Between a chamber's bolted flange and the user's KF50 beam line there is a short tube with a clamping flange on its end.

- Chamber end: welded from inside into a socket of 50.9 bore. The socket's floor is 6 from the bolted flange's sealing face and has a 47.5 opening.
- Beam end: KF50, for a clamp with 15° flanks: 75 outside, 3 thick at the rim. A centring ring with a 52 mm lip, 2 high, enters its face.
- The closed clamp reaches 9.1 back from this face. Bolt heads on the chamber flange stand 27 from its sealing face, and a spanner needs 15 between heads and clamp.
- The bolts lie on a 92.2 circle with heads 12 wide and must go in after welding.
- 250 N downwards at the beam end; ultra-high vacuum in the chamber, though only about 1e-8 mbar with this KF joint fitted, as air permeates its rubber O-ring; 50 a year.

Length first. Heads at 27, 15 for the spanner and 9.1 for the clamp put the KF face at least 51.1 from the sealing face. I make the stub 46.95 long; seated at 6, its face lies at 52.95.

Flange and tube are turned in one piece from 304L hollow bar. That saves a second weld right behind the sealing face, where distortion would hurt. The tube is 50.8 by 47.5, matching the socket and its opening, so the inner weld is flush. Its section modulus is about 3,030 mm³, and 250 N at 47 mm makes 3.9 MPa.

The face has a recess of 52.2, 2.5 deep. The centring ring's lip gets 0.1 of play a side and does not touch the bottom. The flange's back rises at 15° from the 3 mm rim to the tube, for the clamp to wedge on. Its 75 diameter passes inside the bolt heads, whose inner edges are on about 80.

The model, in CadQuery:

```python
"""Adapter stub."""

import math
import cadquery as cq

KNIFE_DEPTH = 0.65
GASKET_T = 2
KNIFE_BITE = 0.3
FLANGE_GAP = GASKET_T - 2 * (KNIFE_DEPTH + KNIFE_BITE)
KF_D, KF_RIM, KF_TAPER = 75, 3, 15
KF_RECESS_D, KF_RECESS_DEPTH = 52.2, 2.5
KF_WEB_T = 3.9
LARGE_REACH = 111.5
STUB_D, STUB_BORE = 50.8, 47.5  # 2 inch tube
STUB_SEAT = 6  # from the bolted flange's sealing face to the tube's end
CLAMP_X = -166.5
STUB_L = -CLAMP_X - KF_WEB_T / 2 - LARGE_REACH - FLANGE_GAP - STUB_SEAT


def kf_back(diameter):
    """How thick a KF flange is at that diameter."""
    return KF_RIM + (KF_D - diameter) / 2 * math.tan(math.radians(KF_TAPER))


def make_beam_port_blank():
    """KF50, with its sealing face on z = 0."""
    recess = cq.Workplane("XY").circle(KF_RECESS_D / 2).extrude(KF_RECESS_DEPTH)
    return (
        cq.Workplane("XZ")
        .polyline([
            (0, 0),
            (KF_D / 2, 0),
            (KF_D / 2, KF_RIM),
            (STUB_D / 2, kf_back(STUB_D)),
            (0, kf_back(STUB_D)),
        ])
        .close()
        .revolve(360, (0, 0), (0, 1))
        .cut(recess)
    )


tube = cq.Workplane("XY", origin=(0, 0, KF_RIM)).circle(STUB_D / 2).extrude(STUB_L - KF_RIM)
bore = cq.Workplane("XY").circle(STUB_BORE / 2).extrude(STUB_L)

result = make_beam_port_blank().union(tube).cut(bore)
```
